- Outer ring of a flat motor's rotor in a robot joint. It closes the magnetic path behind the magnets and holds them against 3,000 rpm.
- Datum: the ring's front end, level with the front of the magnets.
- 28 magnets, each 10 mm long, 5.8 mm wide and 2.1 mm thick, lie inside on a 64.96 mm circle and are bonded in. They give roughly 1.1 T in the air gap.
- The aluminium rotor hub has a seat of 65.08 mm h6 from 10.5 to 13.2 mm, then a 68 mm shoulder.
- Fixed parts outside: a collar of 67.4 mm bore reaches to 0.6 mm behind the datum, followed by a housing of 69 mm bore.
- Peak torque 1.6 N m.
- Ordinary room air reaches it, and it must not rust.
- 1,000 a year.

The flux needs steel, and the space between magnets and housing is thin. The ring is 65 mm inside and 68 mm outside: a 1.5 mm wall with 0.5 mm of running gap.

That wall is worked hard. If the flux spreads over the full length, a section of 19 mm², it reaches 1.1 × 2.9 × 10 / 19 = 1.7 T, and more over the magnets, so the motor's torque at peak current has to be tested.

At the front, the outside steps down to 66.6 mm for 1.1 mm. The ring thus runs inside the fixed collar with 0.4 mm a side and 0.5 mm axially.

The bore is held to H6, which keeps at least 0.04 mm of interference on the hub. A chamfer at the rear starts the press. S355 is cheap, and turning from tube wastes little of it. Zinc plating guards it against rust.

The model, in CadQuery:

```python
"""Rotor yoke."""

import cadquery as cq

SEAM = 0.2
LEAD = 0.3
YOKE_BORE, ROTOR_D, YOKE_L = 65, 68, 13.2
YOKE_STEP_D, YOKE_STEP_L = 66.6, 1.1  # the yoke's mouth runs inside the fixed collar

yoke = (
    cq.Workplane("XY")
    .circle(YOKE_STEP_D / 2)
    .extrude(YOKE_STEP_L)
    .faces(">Z")
    .workplane()
    .circle(ROTOR_D / 2)
    .extrude(YOKE_L - YOKE_STEP_L)
    .faces(">Z")
    .workplane()
    .hole(YOKE_BORE)
)

yoke = yoke.faces("<Z").edges().chamfer(SEAM)
yoke = yoke.edges("%CIRCLE").edges(cq.selectors.RadiusNthSelector(-1)).chamfer(SEAM)
yoke = yoke.faces(">Z").edges(cq.selectors.RadiusNthSelector(0)).chamfer(LEAD)

result = yoke
```
